- Passes a stepper motor's torque to the ball screw beside it, in the lift of an inspection robot.
- Datum: the motor's mounting face, z along its shaft.
- Shaft: 8 diameter, ending at z = 33, with an M4 thread in its end and no shoulder. A 2 x 2 x 12 parallel key is centred at z = 19 and sunk 1.2.
- The motor's mounting plate fills z = 0 to 10.
- Mating gear on the screw: 44 teeth, module 1.5, 20 degrees, steel, teeth from z = 21 to 33. Its axis is 66 away. The screw must turn as fast as the motor.
- Torque up to 2 N m, both ways, at 600 rpm. The raised load hangs on this gear.
- 100 a year; greased, indoors.

Equal speed at 66 centres fixes 44 teeth of module 1.5. The rest is about holding the gear on a thin shaft, because the load hangs on it.

I hob it from steel C45, broach the keyway and blacken it. The teeth are 12 wide to match their partner. At 2 N m they carry 2 / 0.033 = 61 N, which is little for this size.

The key is the harder-worked spot: 2 / 0.004 = 500 N on a flank 0.8 high. The hole for the hub's set screw takes 3.5 of its 10 length, which leaves 6.5, or 96 MPa. Steel takes that; a set screw alone on a round shaft would slip sooner or later.

A hub of 26 diameter and 10 long reaches back to 1 mm from the mounting plate. It lengthens the bore to 22, and its wall over the keyway is 8 thick. An M4 set screw there presses on the key and stops the gear from creeping toward the motor. A washer under the shaft's end screw stops it from coming off.

The model, in build123d:

```python
"""Motor gear. Its z = 0 is the hub's end, 11 from the motor's mounting face; z points the same way."""

import functools
import math
from collections import namedtuple
from build123d import *

MODULE = 1.5
TEETH = 44
BACKLASH = 0.1
GEAR_W = 12
GEAR_HUB_D = 26
GEAR_HUB_L = 10
GEAR_HUB_ROOT = 1.5
KEYS = {8: (2, 1.2, 1), 10: (3, 1.8, 1.4)}
UP = (0, 0, 1)
ON_FLOOR = (Align.CENTER, Align.CENTER, Align.MIN)
PITCH = {2.5: 0.45, 3: 0.5, 4: 0.7, 5: 0.8, 6: 1, 8: 1.25}
LEAD_IN = 0.4
Holes = namedtuple("Holes", "kind d depth places pitch", defaults=[None])  # places: z points out of the hole


def polar(r, degrees):
    return r * math.cos(math.radians(degrees)), r * math.sin(math.radians(degrees))


def radial(r, z, angles):
    return [Rot(0, 0, a) * Pos(r, 0, z) * Rot(0, 90, 0) for a in angles]


def tapped(d, depth, places, pitch=None):
    return Holes("tapped", d, depth, places, pitch or PITCH[d])


def drill(*groups):
    """Takes the holes out of the part that is being built."""
    for holes in groups:
        with Locations(*holes.places):
            with Locations((0, 0, -holes.depth)):
                Cylinder(holes.d / 2, holes.depth, align=ON_FLOOR, mode=Mode.SUBTRACT)
            if holes.kind == "blind":
                with Locations((0, 0, -holes.depth - 3 * holes.pitch)):
                    Cylinder((holes.d - holes.pitch) / 2, holes.depth, align=ON_FLOOR, mode=Mode.SUBTRACT)


def turned(*points):
    """The half section, in (radius, z), of a piece that is round about z."""
    with BuildSketch(Plane.XZ) as section:
        with BuildLine():
            Polyline(*points, close=True)
        make_face()
    return section.sketch


def between(x=(-400, 400), y=(-400, 400), z=(-400, 1800)):
    """All that lies between these planes."""
    return Solid.make_box(x[1] - x[0], y[1] - y[0], z[1] - z[0], Plane((x[0], y[0], z[0])))


LIFT_SHAFT = 8
GEAR_TIP_D = MODULE * (TEETH + 2)
GEAR_HOLES = tapped(4, GEAR_HUB_D / 2, radial(GEAR_HUB_D / 2, GEAR_HUB_L / 2, (0,)))


@functools.cache
def gear_teeth():
    """Involute teeth of 20 degrees."""
    pitch_r, root_r = MODULE * TEETH / 2, MODULE * (TEETH / 2 - 1.25)
    base_r = polar(pitch_r, 20)[0]
    roll = lambda r: math.degrees(math.tan(a := math.acos(base_r / r)) - a)
    half = lambda r: 90 / TEETH - math.degrees(BACKLASH / 2 / pitch_r) + roll(pitch_r) - roll(r)
    radii = (root_r, pitch_r - MODULE / 4, GEAR_TIP_D / 2)
    with BuildSketch() as teeth:
        with BuildLine():
            for k in range(TEETH):
                mid, step = k * 360 / TEETH, 360 / TEETH
                up, down = [ThreePointArc(*[polar(r, mid + side * half(r)) for r in radii]) for side in (-1, 1)]
                Line(up @ 1, down @ 1)
                Line(down @ 0, polar(root_r, mid + step - half(root_r)))
        make_face()
    return teeth.sketch


bore = LIFT_SHAFT

with BuildPart() as part:
    extrude(Pos(0, 0, GEAR_HUB_L) * gear_teeth(), amount=GEAR_W, dir=UP)
    revolve(turned((0, 0), (GEAR_HUB_D / 2 - LEAD_IN, 0), (GEAR_HUB_D / 2, LEAD_IN), (GEAR_HUB_D / 2, GEAR_HUB_L - GEAR_HUB_ROOT),
                   (GEAR_HUB_D / 2 + GEAR_HUB_ROOT, GEAR_HUB_L), (0, GEAR_HUB_L)), Axis.Z)
    Hole(bore / 2)
    width, _, depth = KEYS[bore]
    add(between(x=(0, bore / 2 + depth), y=(-width / 2, width / 2)), mode=Mode.SUBTRACT)
    drill(GEAR_HOLES)

result = part.part
```
